A robot's wheel drive has several gear stages. This double gear is the middle one: it takes torque from a small pinion and hands it on to a larger wheel.

Axial datum: inner floor of the gear case. All teeth have 20° pressure angle.

- Shaft: fixed steel pin, 2.5 mm.
- Incoming: acetal pinion, module 0.6, 13 teeth, profile shift +0.3, centre distance 15.0 mm, teeth from 4.5 to 10.3.
- Outgoing: acetal wheel, module 0.8, 38 teeth, shift −0.3, centre distance 20.0 mm, teeth from 0.3 to 4.5.
- Room: 0 to 10.6 between floor and cover.
- Peak torque on this gear 0.09 N·m; about 670 rpm at travel speed, 920 at most.
- Quiet, greased once for life, indoors.
- 600,000 a year.

The centre distances fix the teeth: 2 × 15 / 0.6 − 13 = 37 on the wheel and 2 × 20 / 0.8 − 38 = 12 on the pinion. A 12-tooth pinion would be undercut without correction; it needs a shift of about (17 − 12) / 17 = 0.29, and gets 0.3.

Both mates are acetal, so this gear is PA6: unlike plastics wear less on each other and run more quietly. At peak the pinion's teeth carry 0.09 / 0.0048 = 19 N. On a 4.2 mm face, with a form factor of 0.25, that is about 22 MPa, which nylon bears.

Wheel and pinion are moulded as one, 10 mm long, which leaves 0.6 mm of end play in all. The wheel's face is 4.2 mm and hollowed 2.2 deep between hub and rim, so that thick plastic doesn't shrink the teeth out of round. The bore has 0.15 mm of play on the pin and a chamfered mouth.

The part in build123d (millimetres):

```python
"""Second gear, drawn upside down: z = 0 is the wheel's outer face, 10.3 above the gear case's floor, and z runs from there down to the floor."""

import math
from build123d import *

DRAFT = 1.0
LEAD_IN = 0.3
WHEEL_STAGES = [(0.5, 14, 32), (0.6, 13, 37), (0.8, 12, 38), (0.8, 16, 42)]  # module, pinion, wheel: 54 to 1
SHIFT = 0.3
GEAR_H = 10
GEAR_PIN = 2.5
GEAR_PLAY = 0.15
WHEEL_FACE = 4.2
ADD = Mode.ADD
CUT = Mode.SUBTRACT
SIDES = (1, -1)


def sin(angle):
    return math.sin(math.radians(angle))


def cos(angle):
    return math.cos(math.radians(angle))


def tan(angle):
    return math.tan(math.radians(angle))


def polar(r, angle, about=(0, 0)):
    return about[0] + r * cos(angle), about[1] + r * sin(angle)


def disc(d, *places):
    with BuildSketch() as s:
        with Locations(*(places or [(0, 0)])):
            Circle(d / 2)
    return s.sketch


def ring(inner, outer, at=(0, 0)):
    return disc(2 * outer, at) - disc(2 * inner, at)


def prisms(sketch, start, end, draft=DRAFT, at=None, along="Z"):
    """The sketch drawn out along an axis. Its sides lean in by the draft towards end, and it has its true size at `at` (or at start).
    Along X the sketch reads (y, z), along Y (x, z)."""
    plane, sign = {"Z": (Plane.XY, 1), "X": (Plane.YZ, 1), "Y": (Plane.XZ, -1)}[along]
    start, end, at = sign * start, sign * end, sign * (start if at is None else at)
    solids = []
    for face in sketch.faces():
        solid = Solid.extrude(Pos(0, 0, start) * face, (0, 0, end - start))
        if draft:
            sides = [f for f in solid.faces() if abs(f.normal_at().Z) < 0.01]
            solid = solid.draft(sides, Plane((0, 0, at), z_dir=(0, 0, end - start)), draft)
        solids.append(solid.moved(plane.location))
    return solids


def pull(sketch, start, end, mode=ADD, draft=DRAFT, at=None, along="Z"):
    """A drafted extrusion: a wall from its root, or a pocket from its mouth."""
    add(prisms(sketch, start, end, draft, at, along), mode=mode)


def holes(d, start, end, places=((0, 0),), along="Z"):
    pull(disc(d, *places), start, end, CUT, 0, along=along)


def lead_ins(d, mouth, way, places=((0, 0),), along="Z"):
    """Chamfers the mouths of holes that go in along way (1 or -1)."""
    pull(disc(d + 2 * LEAD_IN, *places), mouth, mouth + way * LEAD_IN, CUT, 45, along=along)


def teeth(module, count, pinion):
    """Involute teeth, 20 degrees. A pinion has a tooth on +x, a wheel a gap on -x."""
    shift = SHIFT if pinion else -SHIFT
    pitch = module * count / 2
    base, root, tip = pitch * cos(20), pitch - module * (1.25 - shift), pitch + module * (1 + shift)
    involute = lambda r: math.degrees(math.sqrt((r / base) ** 2 - 1) - math.acos(base / r))
    half = lambda r: math.degrees((math.pi / 2 + 2 * shift * tan(20) - 0.1) / count) + involute(pitch) - involute(max(r, base))
    foot = max(root, base)
    flank = (foot, (foot + tip) / 2, tip)
    edges = []
    for k in range(count):
        mid = 360 * k / count + (0 if pinion else 180 + 180 / count)
        edges += [Edge.make_three_point_arc(*[polar(r, mid + s * half(r)) for r in flank]) for s in SIDES]
        edges.append(Edge.make_line(polar(tip, mid - half(tip)), polar(tip, mid + half(tip))))
        edges.append(Edge.make_line(polar(root, mid + half(root)), polar(root, mid + 360 / count - half(root))))
        if root < base:
            edges += [Edge.make_line(polar(root, mid + s * half(root)), polar(base, mid + s * half(root))) for s in SIDES]
    return Sketch([Face(Wire(edges))])


def root_r(module, count):
    return module * (count / 2 - 1.25 - SHIFT)


def compound_gear(driven, driving, face=WHEEL_FACE, height=GEAR_H):
    """The wheel of one stage and the pinion of the next, cored from the wheel's side."""
    with BuildPart() as p:
        pull(teeth(driven[0], driven[2], False), 0, face, draft=0)
        pull(teeth(*driving[:2], True), face, height, draft=0)
        pull(ring(GEAR_PIN / 2 + 1.8, root_r(driven[0], driven[2]) - 1.6), 0, face - 2, CUT)
        holes(GEAR_PIN + GEAR_PLAY, 0, height)
        lead_ins(GEAR_PIN + GEAR_PLAY, 0, 1)
    return p.part


result = compound_gear(*WHEEL_STAGES[1:3])
```
